Pressed in 1 mm by a finger, this part frees a tap with a 6.2 mm shank from its collet; let go, it must bring three 4.5 mm balls back to wedge the shank, which may be pulled with 300 N. From the collet's nose face inward, the collet has a 14.8 mm bore, an 8° cone that widens it from 1.2 mm on to 15.4 mm at 3.4 mm, and a floor at 9.2 mm; the balls wedge at 2.6 mm, centred 5.33 mm from the axis. A spring, 8.5 mm outside and 3.5 mm long when fitted, pushes from the floor, and a 0.8 mm wire ring, which closes to 13.2 mm inside, sits at 6.85 mm to keep the part in; make 2,000 a year.

The bush is a cage that carries the balls along the cone. Its 18.5 mm flange stands 1 mm off the nose when the tap is held, so the nose itself ends the press. There the balls sit in the cone's wide end and clear the shank by about 0.1 mm.

Each ball has a 4.6 mm hole drilled from outside, and the drill's point stops short of opening it fully into the bore. The lip that remains keeps the ball from falling in when the tap is out.

The outside is 14.78 mm, for 0.02 mm of play, and the 6.21 mm bore guides the shank. Both are ground in one chucking so that they run true. The tail has a 9 mm pocket for the spring and a groove with a 13.1 mm root, into which the wire ring can close.

It is turned from 16MnCr5, drilled, carburised against the balls, and nickel plated except on the fits.

CAD program (CadQuery, mm):

```python
"""Bush. z = 0 is the flange's front face, 3.4 mm outside the collet's nose face when the tap is held; +z points into the collet."""

from math import radians, tan

import cadquery as cq

BREAK = 0.3
DRILL_ANGLE = 118
RELIEF = 0.6
RELIEF_R = 0.6
PLAY = 0.01
BALL_PLAY = 0.1
SHANK_D = 6.2
GUIDE_D = SHANK_D + PLAY
BUSH_D = 14.8
BUSH_L = 11.5
BUSH_FLANGE_D = 18.5
BUSH_FLANGE_T = 2.4
BUSH_FLANGE_R = 0.5
GRIP_BALL, GRIP_Z, GRIP_POINT, GRIP_ANGLES, BUSH_PLAY = 4.5, 6, 2.3, range(0, 360, 120), 0.02
BUSH_POCKET_D = 9
BUSH_POCKET_Z = 9.1
BUSH_RING_Z = 10.25
BUSH_GROOVE_D = 13.1
BUSH_GROOVE_W = 0.9


def drill_point(d):
    return d / 2 / tan(radians(DRILL_ANGLE / 2))


def turned(*corners):
    """Revolves a half section of corners (diameter, z)."""
    return (
        cq.Workplane("XZ")
        .polyline([(d / 2, z) for d, z in corners])
        .close()
        .revolve(360, (0, 0, 0), (0, 1, 0))
    )


def round_groove(root_d, z, r):
    return (
        cq.Workplane("XZ")
        .moveTo(root_d / 2 + r, z)
        .circle(r)
        .revolve(360, (0, 0, 0), (0, 1, 0))
    )


def square_groove(root_d, open_d, z, width):
    return (
        cq.Workplane("XY", origin=(0, 0, z - width / 2))
        .circle(open_d / 2)
        .circle(root_d / 2)
        .extrude(width)
    )


def cross_hole(d, z, floor):
    """A pointed radial hole along +X, down to r = floor; the drill's point leaves a lip."""
    return (
        cq.Workplane("XZ", origin=(floor, 0, z))
        .polyline([(0, 0), (drill_point(d), d / 2), (BUSH_FLANGE_D, d / 2), (BUSH_FLANGE_D, 0)])
        .close()
        .revolve(360, (0, 0, 0), (1, 0, 0))
    )


outer = BUSH_D - BUSH_PLAY
bush = (
    turned((GUIDE_D + 2 * BREAK, 0), (BUSH_FLANGE_D, 0), (BUSH_FLANGE_D, BUSH_FLANGE_T),
           (outer, BUSH_FLANGE_T), (outer, BUSH_L), (BUSH_POCKET_D, BUSH_L),
           (BUSH_POCKET_D, BUSH_POCKET_Z), (GUIDE_D, BUSH_POCKET_Z), (GUIDE_D, BREAK))
    .edges(cq.selectors.RadiusNthSelector(-1))  # both rims of the flange
    .fillet(BUSH_FLANGE_R)
    .cut(square_groove(BUSH_GROOVE_D, BUSH_FLANGE_D, BUSH_RING_Z, BUSH_GROOVE_W))
    .cut(round_groove(BUSH_D - RELIEF, BUSH_FLANGE_T + RELIEF_R, RELIEF_R))
)

grip_hole = cross_hole(GRIP_BALL + BALL_PLAY, GRIP_Z, GRIP_POINT)
for angle in GRIP_ANGLES:
    bush = bush.cut(grip_hole.rotate((0, 0, 0), (0, 0, 1), angle))

result = bush
```
